- Carries the display and key board behind the sloping front of an instrument cover. Nothing may show on the front.
- Datum: outer face of the slope; x from a line 3 left of the cover's left edge, y up the slope from its lower bend.
- Cover: 1.5 mm sheet, slope 59 long at 40°, then a level top. Two M4 screws come down through the top at x 40.5 and 172.5, 15.7 behind the upper bend.
- Board: x 27 to 165, y 6 to 53, its front 11.5 below the datum face; M3 holes at x 32/109/160, y 11/48.
- Display: x 43 to 102, y 24 to 42.5, with its lower edge at 26.5 beyond x 82. Its 1.5 mm pane is 1 larger all round and lies flush in the cover.
- Three 8 mm keys at x 44, 65, 86, y 15.5, pressed with 3.5 N.
- 1,500 a year, indoors.

Fixing the board to the cover itself would mark the visible slope. A separate 1.5 mm steel bracket lies flat under the slope, bends 40° onto the underside of the top, and hangs there from the two M4 screws. Their clinch nuts sit in 5.4 holes.

It is laser cut, folded once and zinc plated. At 159.5 wide it spans both screws and all six board holes.

Six 4.2 holes take pressed-in M3 standoffs, 10 long. From the bracket's face, 1.5 below the datum, they bring the board to 11.5. Two rows of three keep it from bending under the keys.

The display opening has exactly the size of the view, so the larger pane rests on a 1 mm ledge all round. Key holes are 9, which leaves each 8 mm key 0.5 a side.

The model, in CadQuery:

```python
"""Panel bracket, as it stands in the instrument: y to the rear, z up.

The brief's datum is the plane PANEL; its origin, on the cover's lower bend, lies at y 4, z 132.
"""

from math import cos, radians, sin, tan
import cadquery as cq

CLINCH_HOLE = 5.4
CASE_Y0 = 4
KNEE = 132
CASE_TOP = 170
SLOPE = 40
CASE_T = 1.5
BROW = CASE_Y0 + (CASE_TOP - KNEE) / tan(radians(SLOPE))
PANEL = cq.Plane(
    origin=(0, CASE_Y0, KNEE),
    xDir=(1, 0, 0),
    normal=(0, -sin(radians(SLOPE)), cos(radians(SLOPE))),
)  # x along the face, y up it, z out of it
COVER_X = (40.5, 172.5)
TOP_SCREW_Y = 65
WINDOW = [(43, 24), (82, 24), (82, 26.5), (102, 26.5), (102, 42.5), (43, 42.5)]
KEYS = [(44 + 21 * k, 15.5) for k in range(3)]
KEY_D = 8
PANEL_BOARD = (27, 6, 165, 53)
STANDOFFS = [(x, y) for x in (32, 109, 160) for y in (11, 48)]


def at(frame, *point):
    return frame.toWorldCoords(point).toTuple()


x0, x1 = PANEL_BOARD[0] - 4, COVER_X[1] + 10
bend = CASE_T * tan(radians(SLOPE / 2))
brow, top = BROW + bend, CASE_TOP - CASE_T

# The folded sheet; the inside radius is one thickness.
outer_corner = (brow, top)
inner_corner = (brow + bend, top - CASE_T)
x_mid = (x0 + x1) / 2
bracket = (
    cq.Workplane("YZ", origin=(x0, 0, 0))
    .polyline([
        at(PANEL, 0, 4, -CASE_T)[1:],
        outer_corner,
        (TOP_SCREW_Y + 10, top),
        (TOP_SCREW_Y + 10, top - CASE_T),
        inner_corner,
        at(PANEL, 0, 4, -2 * CASE_T)[1:],
    ])
    .close()
    .extrude(x1 - x0)
    .edges(cq.selectors.NearestToPointSelector((x_mid, *outer_corner)))
    .fillet(2 * CASE_T)
    .edges(cq.selectors.NearestToPointSelector((x_mid, *inner_corner)))
    .fillet(CASE_T)
)

panel_cutouts = (
    cq.Workplane(PANEL)
    .polyline(WINDOW)
    .close()
    .pushPoints(KEYS)
    .circle(KEY_D / 2 + 0.5)
    .pushPoints(STANDOFFS)
    .circle(2.1)
    .extrude(-2 * CASE_T)
)
clinch_holes = (
    cq.Workplane("XY", origin=(0, 0, top))
    .pushPoints([(x, TOP_SCREW_Y) for x in COVER_X])
    .circle(CLINCH_HOLE / 2)
    .extrude(-CASE_T)
)

result = bracket.cut(panel_cutouts).cut(clinch_holes)
```
